A servo motor's encoder has its own bearings and is clamped on the shaft. Its body must not turn, yet must follow the shaft's run-out of 0.025 mm with no more than 10 N on those bearings.

Datum: the shaft shoulder that the encoder's hub sits on; z rearward, x and y across the axis.

- Encoder: 48 mm across, front face at z 1. It has M3 threads in side pads at x ±25, z 8.
- Motor's end shield: two 8 mm posts at y ±35, faces at z 7, with M3 threads along z.
- Between shield and encoder there is free space from z −4 to z 1, with the 16 mm shaft through it.

The encoder's angle must be adjustable by 3° each way at assembly, to match the magnets. The space may reach 100 °C. Quantity: 10,000 a year.

Stiff in turning but soft sideways means thin strips that bend flat and resist on edge. I blank one piece from 0.3 mm 301 spring steel and form its legs.

A flat ring, 44 mm outside and 28 mm inside, lies at z −3, 1 mm clear of the shield. Two legs rise from it at x ±25 to the encoder's pads and give along x. Two more at y ±28 rise to the posts and give along y. All are 12 mm wide, and edgewise they hold the body against turning. The ring itself gives along the shaft.

I estimate less than 200 N/mm sideways, so 0.025 mm of run-out makes at most 5 N. That is to be tested.

The feet on the posts have slots with 4 mm between end centres. At radius 35 mm, 2 mm each way turns the encoder by 3.3°. The blank's arms lie at 45° to the rolling direction, so both pairs of legs bend alike.

CAD program (OpenSCAD, mm):

```openscad
/* Encoder tether. A stator coupling. Two legs on the encoder give along X, two on the shield along Y, and the ring along the shaft; edgewise all are stiff against turning.
The slots in its feet set the commutation.
Z points rearward from the ring's front face, which lies at z -3 from the shaft shoulder.
Sizes that end in _Z are counted from the motor's mounting face, 117 in front of that shoulder. */

$fn = 96;
eps = 0.01;

ENCODER_PAD_AT = 25;
ENCODER_PAD_Z = 125;
TETHER_Z = 114;
TETHER_T = 0.3;
TETHER_D = 44;
TETHER_BORE = 28;
TETHER_BEND = 1.2;
LEG_W = 12;
LEG_R = 2;
LEG_TOP_Z = 129;
OUTER_LEG_AT = 28;
FOOT_Z = 124;
FOOT_TO = 40;
TETHER_AT = 35;
TETHER_SLOT = 4;
M3_HOLE = 3.4;

t = TETHER_T;
r = TETHER_BEND;
top = LEG_TOP_Z - TETHER_Z;
foot = FOOT_Z - TETHER_Z;
a = ENCODER_PAD_AT;
b = OUTER_LEG_AT;

function arc(centre, radius, from, to, steps = 24) =
    [for (i = [0:steps])
        let (angle = from + (to - from) * i / steps)
        centre + radius * [cos(angle), sin(angle)]];

// The tether's flat ring and its four arms, which reach so far along X and Y.
module tether_ring(reach) {
    difference() {
        offset(r = -1) offset(delta = 1) {
            circle(d = TETHER_D);
            square([2 * reach[0], LEG_W], center = true);
            square([LEG_W, 2 * reach[1]], center = true);
        }
        circle(d = TETHER_BORE);
    }
}

// A leg's face, with its two far corners rounded.
module leg_face(from, to) {
    hull() {
        translate([-LEG_W / 2, from]) square([LEG_W, to - from - LEG_R]);
        for (x = [-1, 1])
            translate([x * (LEG_W / 2 - LEG_R), to - LEG_R]) circle(LEG_R);
    }
}

module encoder_leg() {
    bend = [a - r, r + t];
    intersection() {
        rotate([90, 0, 0])
            linear_extrude(LEG_W + 2 * eps, center = true)
                polygon(concat(
                    [[a - r - 0.2, 0]],
                    arc(bend, r + t, -90, 0),
                    [[a + t, top + eps], [a, top + eps]],
                    arc(bend, r, 0, -90),
                    [[a - r - 0.2, t]]));
        translate([a - r - 1, 0, 0])
            rotate([90, 0, 90])
                linear_extrude(r + t + 2)
                    difference() {
                        leg_face(-1, top);
                        translate([0, ENCODER_PAD_Z - TETHER_Z]) circle(d = M3_HOLE);
                    }
    }
}

module outer_leg() {
    bend = [b - r, r + t];
    foot_bend = [b + t + r, foot - r];
    intersection() {
        rotate([90, 0, 90])
            linear_extrude(LEG_W + 2 * eps, center = true)
                polygon(concat(
                    [[b - r - 0.2, 0]],
                    arc(bend, r + t, -90, 0),
                    arc(foot_bend, r, 180, 90),
                    [[FOOT_TO + eps, foot], [FOOT_TO + eps, foot + t]],
                    arc(foot_bend, r + t, 90, 180),
                    arc(bend, r, 0, -90),
                    [[b - r - 0.2, t]]));
        translate([0, 0, -1])
            linear_extrude(foot + t + 2)
                difference() {
                    leg_face(b - r - 1, FOOT_TO);
                    hull()
                        for (x = [-1, 1])
                            translate([x * TETHER_SLOT / 2, TETHER_AT]) circle(d = M3_HOLE);
                }
    }
}

union() {
    linear_extrude(t) tether_ring([a - r, b - r]);
    for (angle = [0, 180])
        rotate([0, 0, angle]) {
            encoder_leg();
            outer_leg();
        }
}
```
